Please design the strip that closes the top and nose of a boom girder. A welding positioner has two such girders, so we need 40 a year.

The girder has two upright webs, each 10 thick, 50 apart over their outside faces. Measured from the pivot axis at the tip, their nose is a round of radius 109.9. The top edge leaves it straight and runs 2,379 back. The strip that closes the girder's rear ends under yours, at the rear corner, 2,391 from the round. The lower edge leaves it after 172.4° of round; another strip takes over there, 150 from the round.

A deck plate meets your strip 10 inside the inner web's face. A fixed frame stands 50 outside the outer web's face.

The worst load bends the girder by 75 kN·m where the webs are 440 high, with the top in tension. The strip is welded on and painted.

One strip round the nose puts no joint at the tip pivot, where the load comes in. I laser-cut it from 10 mm S355 and roll it to an inside radius of 110, eleven times its thickness. Flat, it is 150 + 346 + 2,391 = 2,887 long.

It is 100 wide. It stands 10 inside the webs, to meet the deck, and 40 outside, which leaves 10 to the fixed frame and room for the fillet weld.

With a like strip below, the section's second moment is 2 × 1,000 × 225² + 2 × 10 × 440³ / 12 = 243 million mm⁴. The bending stress at the outer face is then 75 × 10⁶ × 230 / (243 × 10⁶) = 71 MPa, low enough for welded steel that is loaded and unloaded daily.

The straight run of 150 after the round puts the butt joint on a flat stretch, where it's easy to fit and weld.

CAD program (FreeCAD, mm):

```python
"""Top flange. The tip pivot's axis lies along y, through x = 150 and z = 120."""

import math
import FreeCAD as App
import Part
from FreeCAD import Vector

BOOM_L = 2560  # lift axis to tilt axis
BOOM_A = 37
PLATE = 10  # webs, flanges and walls
ROOT_R, NOSE_R, TOP_SLOPE = 100, 120, 8
FLANGE_W = 100
FLANGE_LAP = 150  # straight run of a rolled flange up to the lower flange


def polar(radius, angle, centre=(0, 0)):
    return centre[0] + radius * math.cos(math.radians(angle)), centre[1] + radius * math.sin(math.radians(angle))


TIP = (BOOM_L, 0)
TOP_N, REAR_N = 90 - TOP_SLOPE, 180 - BOOM_A
BOTTOM_N = 270 - math.degrees(math.asin((NOSE_R - ROOT_R) / BOOM_L))


def girder_corner(under_top=0, inside_rear=0):
    """Where a girder's top and rear edges meet."""
    (ax, ay), (bx, by) = polar(1, TOP_N), polar(1, REAR_N)
    a, b = NOSE_R - under_top + ax * BOOM_L, ROOT_R - inside_rear
    return (a * by - b * ay) / (ax * by - ay * bx), (ax * b - bx * a) / (ax * by - ay * bx)


TOP_FLANGE = ([FLANGE_LAP, math.dist(polar(NOSE_R - PLATE, TOP_N, TIP), girder_corner(PLATE))], [TOP_N + 360 - BOTTOM_N], NOSE_R - PLATE, PLATE, FLANGE_W)


def bent_strip(legs, angles, radius, t, width):
    """A strip that starts along x with its outside on z = 0, and bends up."""

    def line(start, end):
        return Part.LineSegment(*[Vector(x, -width / 2, z) for x, z in (start, end)]).toShape()

    def arc(r, start, angle, centre):
        points = [polar(r, start + angle * f, centre) for f in (0, 0.5, 1)]
        return Part.Arc(*[Vector(x, -width / 2, z) for x, z in points]).toShape()

    at, heading = (0, 0), 0
    start_edge = line(polar(t, 90), at)
    outside, inside = [], []
    for leg, angle in zip(legs, [*angles, 0]):
        end = polar(leg, heading, at)
        if leg:
            outside.append(line(at, end))
            inside.append(line(polar(t, heading + 90, at), polar(t, heading + 90, end)))
        at = end
        if angle:
            centre = polar(radius + t, heading + 90, at)
            outside.append(arc(radius + t, heading - 90, angle, centre))
            inside.append(arc(radius, heading - 90, angle, centre))
            heading += angle
            at = polar(radius + t, heading - 90, centre)
    end_edge = line(at, polar(t, heading + 90, at))
    profile = Part.Face(Part.Wire([start_edge, *outside, end_edge, *reversed(inside)]))
    return profile.extrude(Vector(0, width, 0))


result = bent_strip(*TOP_FLANGE)
Part.show(result)
```
